- Closes the top of a thin mild-steel can that folds up to stop a robot's shoulder in a crash, and carries the rubber buffer that is struck first.
- Can: 58 mm outside, 53 mm bore, open at the top.
- Buffer: 54 mm across, with a central M10 stud 10 mm long.
- An M8 socket screw on the can's floor, on the same axis, takes a 6 mm key. It must be reachable with the cap in place, once the buffer is off.
- Blow along the axis: about 106 kN on average, 180 kN at the first peak.
- Free room round the axis: 80 mm across.
- Two per robot, 2,400 a year.

The cap must stay whole while the can folds, so I choose C45, which is stronger than the can's mild steel. It is round and simple, and is turned from bright bar.

A spigot 4 mm long and 53.05 mm across presses into the 53 mm bore, so no screw is needed between them. The rim above is 66 mm across and 6 mm thick. It covers the can's wall with 4 mm to spare all round and stays 7 mm off the sides of the room.

Rim and spigot together give 10 mm of thread, the full length of the buffer's stud. The M10 thread goes right through. A 6 mm key measures 6.9 mm over its corners and passes the thread's 8.5 mm core, so a crushed can is unscrewed without pulling the cap.

The model, in FreeCAD:

```python
"""Crush cap."""

import FreeCAD as App
import Part
from FreeCAD import Vector

LEAD = 0.5  # lead-in chamfers
CAN_LENGTH = 60
CAP_D = 66
CAP_TOP = 66
CAN_BORE = 53
CAP_SPIGOT = 4
CAP_TIGHT = 0.05
CAP_THREAD = 10

start = CAN_LENGTH - CAP_SPIGOT
spigot_r = (CAN_BORE + CAP_TIGHT) / 2
cap_r = CAP_D / 2
thread_r = CAP_THREAD / 2

# The (radius, level) corners: up its outside, down its bore
profile = [
    (thread_r, start),
    (spigot_r - LEAD, start),
    (spigot_r, start + LEAD),
    (spigot_r, CAN_LENGTH),
    (cap_r - LEAD, CAN_LENGTH),
    (cap_r, CAN_LENGTH + LEAD),
    (cap_r, CAP_TOP - LEAD),
    (cap_r - LEAD, CAP_TOP),
    (thread_r, CAP_TOP),
]
points = [Vector(r, 0, z) for r, z in profile]
face = Part.Face(Part.makePolygon(points + points[:1]))

result = face.revolve(Vector(0, 0, 0), Vector(0, 0, 1), 360)
Part.show(result)
```
